We need a door for the side bay of a transfer cart, behind which a 29 kg battery stands; it must close flush with a 4 mm steel skirt, keep the battery from working outward, and stay open at any angle without a prop. Measured from the middle of the bay tray's lower edge, the tray is 320 mm wide, the skirt's opening is 324 mm wide and ends 259 mm up, and two blocks tapped M6 lie 143 mm to either side and 10 mm up, 4 mm behind the skirt's outer face. It hangs on two bought torque hinges of 2.5 N m each, with undrilled steel leaves, centred 108 mm to either side with their axis 258 mm up, and the workshop builds 60 doors a year.

The hinges set the limit: together they hold 5 N m, so the door must stay light. A plate of 320 x 257 x 4 mm weighs 2.6 kg. Its centre hangs about 130 mm from the hinge axis, which asks 3.3 N m. At 6 mm it would ask 4.9 N m and leave no reserve.

Four millimetres also fills the depth between blocks and skirt face, so the door lies flush. Its outline leaves 2 mm to the opening at the sides and top, and it covers the tray's edge below.

I laser-cut it from S235, to which the undrilled hinge leaves can be welded. Two 7 mm holes pass the M6 screws, and the corners are rounded to 2 mm.

The part in build123d (millimetres):

```python
"""Bay door."""

from build123d import *

SKIRT_T = 4
BAY_W = 320
BAY_T = 3
BAY_BOTTOM = 155
DOOR_TOP = 412
SILL_H = 14
DOOR_SCREW_Y = 143
FROM_BASE = (Align.CENTER, Align.MIN)


def two_feet(pitch, x=0.0, y=0.0):
    return [(x - pitch / 2, y), (x + pitch / 2, y)]


DOOR_HOLES = two_feet(2 * DOOR_SCREW_Y, 0, BAY_T + SILL_H / 2)


def holes(points, d):
    """Round holes in the sketch that is being drawn."""
    with Locations(*points):
        Circle(d / 2, mode=Mode.SUBTRACT)


with BuildPart() as door:
    with BuildSketch():
        RectangleRounded(BAY_W, DOOR_TOP - BAY_BOTTOM, 2, align=FROM_BASE)
        holes(DOOR_HOLES, 7)
    extrude(amount=SKIRT_T)

result = door.part
```
